- Links the right-hand wall of a robot's hollow leg cover to a brace on the leg, so that knocks on the toe go into the frame.
- Datum: leg's middle plane (x), y rearward, floor (z).
- Cover: moulded plastic, nominally 3 mm. Its inside lies at about x = 85 at z = 201 and x = 79 at z = 250. The wall may be a few millimetres off, and the cover's height 1.5.
- Brace: front face at y = -120, with an M4 thread at x = 64, z = 214. The screw has a 12 mm washer and is reached from the front.
- The cover hangs elsewhere; this link must not strain it.
- Load: 100 N, half of a 200 N knock.
- Each robot has two legs: 200 a year.

The wall's position is known only once the cover hangs in place, so the link must adjust and then lock. It has two parts at right angles: a curved pad for the wall and a flat ear for the brace.

The ear has a slot of 11 x 7. Round an M4 screw that gives 3.5 mm either way sideways and 1.5 up or down. The cleat is slid out until the pad meets the wall, bonded there, and clamped under the washer.

The pad is 38 x 49 and 2.85 thick, shaped to the nominal inside with 0.15 for adhesive. At 100 N the bond sees 0.05 MPa of shear on average. The screw acts about 20 mm to the side of the bond, which adds a pull of 100 x 20 / (49 x 38² / 6) = 0.17 MPa at the pad's end. That is still small for a structural adhesive. The ear is 5 thick. The screw acts about 17 mm from the pad: 100 x 17 / (49 x 5² / 6) = 8 MPa.

Sintered PA12 makes the curved pad and the slotted ear in one piece with no tool.

The part in CadQuery (millimetres):

```python
"""Pod cleat right."""

import math
import cadquery as cq

BOND = 0.15  # glue line
WALL = 3  # formed skins
POD_X = 175
POD = tuple((z, POD_X - a, POD_X + a, *rest) for z, a, *rest in (
    (46, 41, -230, -12, 0.45, 0.22), (59, 85, -283, 52, 0.45, 0.24), (123, 96, -299, 74, 0.4, 0.21), (200, 89, -263, 36, 0.35, 0.19),
    (281, 78, -217, -2, 0.31, 0.14), (354, 60, -178, -45, 0.2, 0.07), (395, 28, -145, -68, 0.07, 0)))
BRACE_Y = (-154, -116)
BRACE_Z = (201, 250)
CLEAT_X, CLEAT_Z, CLEAT_EAR, CLEAT_T, CLEAT_SLOT = 64, 214, 10, 5, (11, 7, 3)  # each cleat slides 3.5 in or out and 1.5 up or down
LUG_T = 4  # thickness of the brace's web, whose rear face is at y = -116


def skin_point(rows, s, turn):
    """The point of a skin at station s (0 at the lower pole, 1 a section) and at an angle round it: a cubic B-spline over the sections."""
    def ring(k):
        size = 1 if 0 < k <= len(rows) else 0 if k in (0, len(rows) + 1) else -1
        z, x0, x1, y0, y1, flank, end = rows[min(max(k - 1, 0), len(rows) - 1)]
        c, n = math.cos(turn), math.sin(turn)
        return ((x0 + x1 + size * (x1 - x0) * c * (1 + flank * n * n)) / 2, (y0 + y1 + size * (y1 - y0) * n * (1 + end * c * c)) / 2, z)

    k, t = int(s), s % 1
    weights = ((1 - t) ** 3, 3 * t ** 3 - 6 * t * t + 4, -3 * t ** 3 + 3 * t * t + 3 * t + 1, t ** 3)
    return cq.Vector(*(sum(w * v for w, v in zip(weights, values)) / 6 for values in zip(*(ring(k + i) for i in (-1, 0, 1, 2)))))


def skin(rows, out=0.0):
    """The smooth solid of these sections, grown by out all round."""
    around, count, step, wires = 36, 3 * len(rows) + 3, 0.001, []
    for i in (0, 0.4, *range(1, count), count - 0.4, count):
        s, points = 0.12 + (len(rows) + 0.76) * i / count, []
        for j in range(around):
            turn = math.radians(95 + 360 * j / around)
            here = skin_point(rows, s, turn)
            normal = (skin_point(rows, s, turn + step) - here).cross(skin_point(rows, s + step, turn) - here).normalized()
            points.append(here + normal * out)
        if i in (0, count):
            level = sum(p.z for p in points) / around
            points = [cq.Vector(p.x, p.y, level) for p in points]
        edge = cq.Edge.makeSpline(points, periodic=True, parameters=list(range(around + 1)))
        wires.append(cq.Wire.assembleEdges([edge]))
    return cq.Solid.makeLoft(wires)


CLEAT_Y = BRACE_Y[1] - LUG_T


def make_pod_cleat_right():
    """For the right wall of either leg's cover. It is slid out until it lies on the moulded wall, bonded, and clamped once the cover hangs in place.
    Drawn in the right leg: x and y run from the robot's middle, and the leg's middle plane is at x = 175."""
    screw, (low, high) = (POD_X + CLEAT_X, CLEAT_Y, CLEAT_Z), (z - CLEAT_Z for z in BRACE_Z)
    width, height, radius = CLEAT_SLOT
    slot = (
        cq.Workplane("XZ", origin=screw)
        .placeSketch(cq.Sketch().rect(width, height).vertices().fillet(radius))
        .extrude(CLEAT_T)
    )
    ear = (
        cq.Workplane("XZ", origin=screw)
        .polyline([(-CLEAT_EAR, low), (30, low), (30, high), (CLEAT_EAR, high), (-CLEAT_EAR, -low)])
        .close()
        .extrude(CLEAT_T)
        .cut(slot)
    )
    return (
        cq.Workplane("XY", origin=(POD_X, BRACE_Y[0], BRACE_Z[0]))
        .box(300 - POD_X, BRACE_Y[1] - BRACE_Y[0], BRACE_Z[1] - BRACE_Z[0], centered=False)
        .cut(skin(POD, -2 * WALL))  # leaves the pad
        .union(ear)
        .intersect(skin(POD, -WALL - BOND))
    )


result = make_pod_cleat_right()
```
